The weighing bar of a kitchen scale needs a firm footing inside a plastic housing. Datum: the bar's centre, on this part's underside; x runs along the bar.

- Housing: four bosses, 6 mm across, at (±55, ±16), for 2.9 mm tapping screws.
- Bar: 12 mm wide, 102 long, underside at height 4.5. Only its fixed end, x -51 to -32, may be touched; it has M3 threads from below at x -45.5 and -37.5. The other end sinks up to 0.35 mm.
- Two stop screws come down on this part at (0, ±19). Two M3 stop screws pass through it at (12, ±16) and pull up on it by 9 mm washers. Bar and stops together catch a hand's 50 N, up to 97 mm off centre.
- A wall stands 26.9 mm from the bar's centreline on one side.
- The stops' gaps, 0.35 and 0.15 mm, must hold for years.

We build 50,000 scales a year.

Gaps of 0.15 and 0.35 mm won't last on plastic that creeps, so the bar and its stops share one piece of steel: DC01, 2 mm thick, zinc plated, from a progressive die.

Flat sheet would flex between the bosses. Bending both long sides up to 10 mm makes a channel, 130 x 52 mm, with about twenty times the stiffness of the flat strip.

A seat embossed 2.5 mm high, with an 18 x 12 mm face, carries the bar's fixed end. The rest of the bar hangs 2.5 mm clear, far more than it sinks. The hollow under the seat takes the heads of two countersunk M3 screws, and their cones centre the bar; these holes are drilled and countersunk in a jig after pressing.

The passing stop screws get 6 mm holes: 1.5 mm of air round each, while the 9 mm washers still catch the edge.

CAD program (CadQuery, mm):

```python
"""Cell plate."""

import cadquery as cq

CLEAR_D = 3.4
PLATE_L = 130
PLATE_W = 52
PLATE_H = 10
PLATE_T = 2
PLATE_END_R = 2
PLATE_SCREW_X, PLATE_SCREW_Y = 55, 16
PLATE_SCREWS = [(s * PLATE_SCREW_X, t * PLATE_SCREW_Y) for s in (-1, 1) for t in (-1, 1)]
SEAT_X, SEAT_L, SEAT_W, SEAT_H, SEAT_R, SEAT_PITCH = 41.5, 18, 12, 2.5, 2, 8  # embossed under the bar's fixed end
FIXED_HOLES = [(-SEAT_X + t * SEAT_PITCH / 2, 0) for t in (-1, 1)]
PLATE_SINK_D = 6.2
STOP_HOLE = 6
UP_STOPS = [(12, s * 16) for s in (-1, 1)]  # on both sides, so that they catch a twist too


def seat():
    """The form of an embossed seat, rising from z = 0."""
    outline = (
        cq.Sketch()
        .rect(SEAT_L + 2 * SEAT_H, SEAT_W + 2 * SEAT_H)
        .vertices()
        .fillet(SEAT_R + SEAT_H)
    )
    return cq.Workplane("XY").placeSketch(outline).extrude(SEAT_H, taper=45)


channel = (
    cq.Workplane("XY")
    .box(PLATE_L, PLATE_W, PLATE_H, centered=(True, True, False))
    .edges("|X and <Z")
    .fillet(2 * PLATE_T)
)
inside = (
    cq.Workplane("XY", origin=(0, 0, PLATE_T))
    .box(PLATE_L, PLATE_W - 2 * PLATE_T, 2 * PLATE_H, centered=(True, True, False))
    .edges("|X")
    .fillet(PLATE_T)
)
plate = channel.cut(inside).edges("|Y and >Z").fillet(PLATE_END_R)

plate = plate.union(seat().translate((-SEAT_X, 0, PLATE_T)))
plate = plate.cut(seat().translate((-SEAT_X, 0, 0)))

top = cq.Workplane("XY", origin=(0, 0, PLATE_H))
for places, d in ((PLATE_SCREWS, CLEAR_D), (UP_STOPS, STOP_HOLE)):
    plate = plate.copyWorkplane(top).pushPoints(places).hole(d)

# countersunk from below, in the hollow of the seat
below = cq.Workplane(cq.Plane(origin=(0, 0, SEAT_H), xDir=(1, 0, 0), normal=(0, 0, -1)))
plate = plate.copyWorkplane(below).pushPoints(FIXED_HOLES).cskHole(CLEAR_D, PLATE_SINK_D, 90)

result = plate
```
